- One of the two outer arms of a scissor lift that raises a camera 210 mm; it swings from 4 to 38 degrees.
- Datum: front pivot, lift folded; x aft, z up, in mm.
- Front pivot (0, 0): an Ø8 shaft, fixed in the arm. Crossing (191, 14): bush 10 × 12, 5 long. Rear pivot (382, 28): bush 8 × 10, 5 long.
- Load at the drive's stall, folded: 1,950 N pushes the rear pivot forward and is met at the crossing. This lifts with 1,950 × 28 / 382 = 143 N per arm; as the head meets the pipe's crown up to 184 mm ahead of the front pivot, that pivot carries up to 212 N vertically, and up to 69 N pulls the rear pivot up.
- Room when folded: deck at z -8; a foot flange at z -4.5 for x 16 to 28; rail feet at z -5 for x 289 to 393; a block at z 20.5 above x 91 to 156; the cover's screw bosses down to z 26.5 for x 161 to 171 and to z 28 for x 281 to 291, and its roof at z 36. The lift's cable crosses under the left arm near x 195, its top at about z -1. Sideways 5.7 between foot and cover.
- Wet and gritty; 300 a year.

Bushes 5 mm long and 5.7 mm of side room settle the thickness: 5 mm. The arm is milled from 304 stainless sheet, so outline, bores and 0.6 mm edge chamfers come from one process, and scratches do not rust.

The outline follows the load and the neighbours. The rear half takes the push and is about 28 mm deep; at 191 mm long and 5 mm thick it would buckle only above 15,000 N. Ahead of the crossing the arm ducks under the block and narrows to 13 mm. There 212 N at 119 mm bends it with 25,200 / (5 × 13² / 6) = 179 MPa, below the 205 MPa at which annealed 304 yields, but only by a factor of 1.1.

Round the 12 mm bore 5 mm of metal remain above and below. The lower edge drops round the front pivot, then rises to clear the foot's flange. The front bore is 7.98 mm, for a press fit on the shaft. Two further 4 mm holes pass through the arm.

The part in build123d (millimetres):

```python
"""Outer link."""

from functools import cache
from build123d import *

CUT = Mode.SUBTRACT
AFT = (1, 0, 0)
RIGHT = (0, 1, 0)
UP = (0, 0, 1)
EDGE_BREAK = 0.6
PIVOT_X, PIVOT_Z, PIN_D, BUSH_D = (-30, 352), (101, 129), 8, 10
CROSS = (sum(PIVOT_X) / 2, sum(PIVOT_Z) / 2)
LINK_T = 5
CENTRE_BUSH_D = 12


def plane(axis, at):
    """The sketch plane across an axis: x has (y, z), y has (x, z), z has (x, y)."""
    return {"x": Plane.YZ.offset(at), "y": Plane.XZ.offset(-at), "z": Plane.XY.offset(at)}[axis]


def outline(points):
    """A face from corners (a, b) or (a, b, radius)."""
    with BuildSketch() as sketch:
        add(Face(Wire.make_polygon([p[:2] for p in points])))
        for p in points:
            if len(p) > 2 and p[2]:
                fillet(sketch.vertices().sort_by_distance((*p[:2], 0))[0], p[2])
    return sketch.face()


def pad(shape, axis, a, b, mode=Mode.ADD):
    """Extrudes a face or a list of corners from a to b along an axis."""
    face = outline(shape) if isinstance(shape, list) else shape
    extrude(plane(axis, min(a, b)) * face, abs(b - a), dir={"x": AFT, "y": RIGHT, "z": UP}[axis], mode=mode)


def drill(points, way, d, depth, bore=None, sink=0):
    """Holes from their mouths along a way, with a counterbore (diameter, depth) or a 90 degree countersink."""
    tools = []
    for point in points:
        mouth = Plane(point, z_dir=way)
        tool = Solid.make_cylinder(d / 2, depth, mouth)
        if bore:
            tool += Solid.make_cylinder(bore[0] / 2, bore[1], mouth)
        if sink:
            tool += Solid.make_cone(sink / 2, d / 2, (sink - d) / 2, mouth)
        tools.append(tool)
    add(tools, mode=CUT)


def on_z(z, points):
    return [(x, y, z) for x, y in points]


def rim(part, axis, end):
    """The outer edges of the first (0) or last (-1) flat face along an axis."""
    return part.faces().filter_by(axis).sort_by(axis)[end].outer_wire().edges()


@cache
def make_outer_link():
    """Drawn as it lies folded: x aft, y up (the brief's z), z across the thickness. The front pivot, the brief's datum, is at (-30, 101)."""
    with BuildPart() as link:
        pad([(-44, 93.6, 7.3), (-20, 126, 10), (52, 120, 60), (125, 120.7, 30), (161, 126, 30), (264, 127, 60), (359.4, 137, 7), (359.4, 123.5, 7), (347, 118, 6), (342, 101, 3),
             (190, 96.8, 6), (179, 103, 6), (89, 107.5, 60), (-17, 99, 6), (-24, 93.6, 4)], "z", 0, LINK_T)
        chamfer(rim(link, Axis.Z, 0) + rim(link, Axis.Z, -1), EDGE_BREAK)
        drill([(PIVOT_X[0], PIVOT_Z[0], 0)], UP, PIN_D - 0.02, LINK_T)
        drill([(*CROSS, 0)], UP, CENTRE_BUSH_D, LINK_T)
        drill([(PIVOT_X[1], PIVOT_Z[1], 0)], UP, BUSH_D, LINK_T)
        drill(on_z(0, [(137, 115.5), (274, 114.5)]), UP, 4, LINK_T)
    return link.part


result = make_outer_link()
```
